Closes the side of an arm link over a sliding lock, and ends the travel of the lock's thumb knob.

- Datum: the link's swivel axis, with distances along the link; heights are from the link's side face.
- The knob's neck is 4 mm in diameter. It must stop at 36 mm when free and at 31 mm when locked.
- The knob's 8 mm head begins 3.2 mm above the face.
- The link's flat ends at 45 mm and is 31 mm wide; it can be tapped.
- At the end of its swing the neighbouring block touches the link's side 21 mm from the axis, and its back slopes away from there.
- Load: a push of the thumb.
- Sleeves and cables brush past it.
- 1,800 a year.

A thumb's push asks little of the material, so this is a small plate of 6061, milled and anodised to go with the link.

It is 3 mm thick, which leaves 0.2 mm under the knob's head. A slot 4.1 mm wide, with end centres at 31 and 36 mm, guides the neck and stops it at both settings.

The plate runs from 25 to 44 mm along the link and is 29 mm wide. Starting at 25 mm keeps it out of the swinging block's way, and a 0.8 mm chamfer round the top gives the block's sloping back a little more room.

Two M3 countersunk screws hold it, one on each side of the slot. Their heads lie flush, so nothing catches a sleeve.

The model, in CadQuery:

```python
"""Limit cover."""

import cadquery as cq

POST_AT, POST_TRAVEL, POST_SCREWS = 36, 5, ((33.5, -10), (33.5, 10))  # limit post, from its swivel
CLEAR = {3: 3.4, 4: 4.5, 5: 5.5, 6: 6.6}


def sink(part, spots, d):
    """A clearance hole with the countersink of an ISO 10642 screw."""
    top = part.faces(">Z").workplane(origin=(0, 0, 0))
    return top.pushPoints(spots).cskHole(CLEAR[d], 2.24 * d, 90)


def make_limit_cover():
    cover = (
        cq.Workplane("XY")
        .box(19, 29, 3, centered=(True, True, False))
        .translate((34.5, 0, 0))
        .edges("|Z")
        .fillet(3)
        .faces(">Z")
        .edges()
        .chamfer(0.8)
    )
    post_slot = (
        cq.Workplane("XY")
        .center(POST_AT - POST_TRAVEL / 2, 0)
        .slot2D(POST_TRAVEL + 4.1, 4.1)
        .extrude(3)
    )
    return sink(cover.cut(post_slot), POST_SCREWS, 3)


result = make_limit_cover()
```
